Each arm of a service robot turns on a drive unit, and this part joins that unit to the frame. All positions are from the arm's axis, on one upright mounting plane. The bearing housing comes from inboard, with a 28 mm spigot and M3 screws on a 29 mm square. The gear motor, also inboard, has its 12 mm boss 36 mm below the axis and M3 screws from outboard at ±13.4 mm, 35.2 and 50.8 mm below. Gears run outboard, with a sensor on two M3 screws 14 mm apart, 27.5 mm above.

The frame's top plate lies 38 mm above the axis. Its M4 screws come down 40 mm apart, 12 mm inboard of the plane. Two M4 spacers from the frame end on the plane, 60 mm apart and 57 mm below. A person may pull the arm sideways with 30 N, 250 mm below the axis. Yearly quantity: 4,000.

The pull decides the shape: 30 × 0.25 = 7.5 N m tries to tip the bearing housing out of its plane. Held only at the top, the sheet would hinge at its bend. I use both anchorages, 95 mm apart in height: the lower one takes 30 × 288 / 95 = 91 N, and the upper one 61 N the other way.

Between them the web must not bow, so it becomes a channel. It is made of 2 mm S355, with a lip along each side, and is 82 mm wide over the lips. The lips and the top flange all bend inboard, away from the gears. Laser cutting sets the 36 mm between housing and motor, on which the gear mesh depends.

The top flange gets press-in M4 nuts, as its screws come from above. Housing and sensor get M3 ones, because 2 mm of sheet holds too few turns. Motor and spacers have their own threads, so they get plain clearance holes. The spigot's hole is 28.2 mm.

The model, in build123d:

```python
"""Shoulder bracket. A channel, held at the top by the frame's top plate (the neck plate) and at the bottom by two spacers (the struts), against a sideways pull on the arm."""

import math
from build123d import *

X, Y, Z = Vector(1, 0, 0), Vector(0, 1, 0), Vector(0, 0, 1)
SIDES = (1, -1)  # left, right
M3_CLEAR = 3.4
M4_CLEAR = 4.5
SHOULDER_Z = 615
SHEET = 1.5
THICK_SHEET = 2
CLINCH_NUTS = {2.5: (4.2, 6.3, 1.5), 3: (4.2, 6.3, 1.5), 4: (5.4, 7.9, 2)}
M3_CLINCH, M4_CLINCH = CLINCH_NUTS[3][0], CLINCH_NUTS[4][0]
NECK_PLATE_Z = 653
FOOT_L = 14
BEARING_6901 = (12, 24, 6, 15.8)
SHOULDER_HOUSING = (26, (38, 38), (29, 29))
SPIGOT_WALL = 2
MODULE = 1
PINION_TEETH = 24
SHOULDER_TEETH = 48
NECK_TEETH = 72
SHOULDER_SPAN, NECK_SPAN = (MODULE * (PINION_TEETH + teeth) / 2 for teeth in (SHOULDER_TEETH, NECK_TEETH))
MOTOR_BOSS = 12
MOTOR_OFFSET = 7
MOTOR_PCD = 31
STRUT_SCREWS = (60, 57)
SHOULDER_BRACKET = (74, 66)
SHOULDER_SCREWS = 40
SHOULDER_SCREW_IN = 12
SHOULDER_LIP = 10
SHOULDER_HOME = 27.5
HOME_HOLES = 14


def sin(degrees):
    return math.sin(math.radians(degrees))


def cos(degrees):
    return math.cos(math.radians(degrees))


def spots(way, points):
    """Places at some points, with their z along a way."""
    return [Plane(Vector(p), z_dir=way).location for p in points]


def grid(across, along, x=0, y=0):
    return [(x + a * across / 2, y + b * along / 2) for a in SIDES for b in SIDES]


def polar(r, angles, x=0, y=0):
    return [(x + r * cos(angle), y + r * sin(angle)) for angle in angles]


def both_sides(half):
    return [*half, *[(-u, v) for u, v in half[::-1]]]


def cut_circles(points, d):
    with Locations(*[tuple(p)[:2] for p in points]):
        Circle(d / 2, mode=Mode.SUBTRACT)


def cut_slots(points, d, travel):
    """Round holes that are drawn out along x by a travel."""
    if not travel:
        return cut_circles(points, d)
    with Locations(*points):
        SlotCenterToCenter(travel, d, mode=Mode.SUBTRACT)


def cut_holes(points, way, d, depth=THICK_SHEET + 0.5):
    with Locations(*spots(way, points)):
        Hole(d / 2, depth)


def flange(start, end, out, up, length, t=SHEET, angle=90):
    """A flange bent up from a sheet's edge on a radius of one thickness; start and end lie on the face that is inside the bend."""
    start, end = Vector(start), Vector(end)
    edge, axis = Face(Wire.make_polygon([start, end, end - up * t, start - up * t])), Axis(start + up * t, out.cross(up))
    return [Solid.revolve(edge, angle, axis), Solid.extrude(edge.rotate(axis, angle), (out * cos(angle) + up * sin(angle)) * length)]


SHOULDER_SEATS = [(way * SHOULDER_SCREWS / 2, NECK_PLATE_Z + THICK_SHEET - SHOULDER_Z, -SHOULDER_SCREW_IN) for way in SIDES]
STRUT_SEATS = [(way * STRUT_SCREWS[0] / 2, -STRUT_SCREWS[1]) for way in SIDES]


def cut_housing_holes(bearing, housing, travel=0):
    cut_slots([(0, 0)], bearing[1] + 2 * SPIGOT_WALL + 0.2, travel)
    cut_circles(grid(*housing[2]), M3_CLINCH)


MOTOR_SEATS = polar(MOTOR_PCD / 2, (30, 150, 210, 330), 0, -MOTOR_OFFSET)


def home_seats(home):
    return polar(HOME_HOLES / 2, (0, 180), 0, home)


def cut_drive_holes(bearing, housing, span, home):
    """For a bearing housing, its gear motor and the home sensor."""
    cut_housing_holes(bearing, housing)
    with Locations((0, -span)):
        cut_circles([(0, 0)], MOTOR_BOSS + 0.3)
        cut_circles(MOTOR_SEATS, M3_CLEAR)
    cut_circles(home_seats(home), M3_CLINCH)


(width, drop), top = SHOULDER_BRACKET, NECK_PLATE_Z - SHOULDER_Z - 2 * THICK_SHEET
with BuildPart() as bracket:
    with BuildSketch() as web:
        Polygon(*both_sides([(width / 2, -drop), (width / 2, top)]), align=None)
        fillet(web.vertices().group_by(Axis.Y)[0], 3)
        cut_drive_holes(BEARING_6901, SHOULDER_HOUSING, SHOULDER_SPAN, SHOULDER_HOME)
        cut_circles(STRUT_SEATS, M4_CLEAR)
    extrude(amount=THICK_SHEET)
    add(flange((-width / 2, top, 0), (width / 2, top, 0), Y, -Z, FOOT_L + 3, THICK_SHEET))
    for way in SIDES:
        add(flange((way * width / 2, 4 - drop, 0), (way * width / 2, top - 3, 0), X * way, -Z, SHOULDER_LIP, THICK_SHEET))
    cut_holes(SHOULDER_SEATS, Y, M4_CLINCH, 2 * THICK_SHEET + 1)

result = bracket.part
```
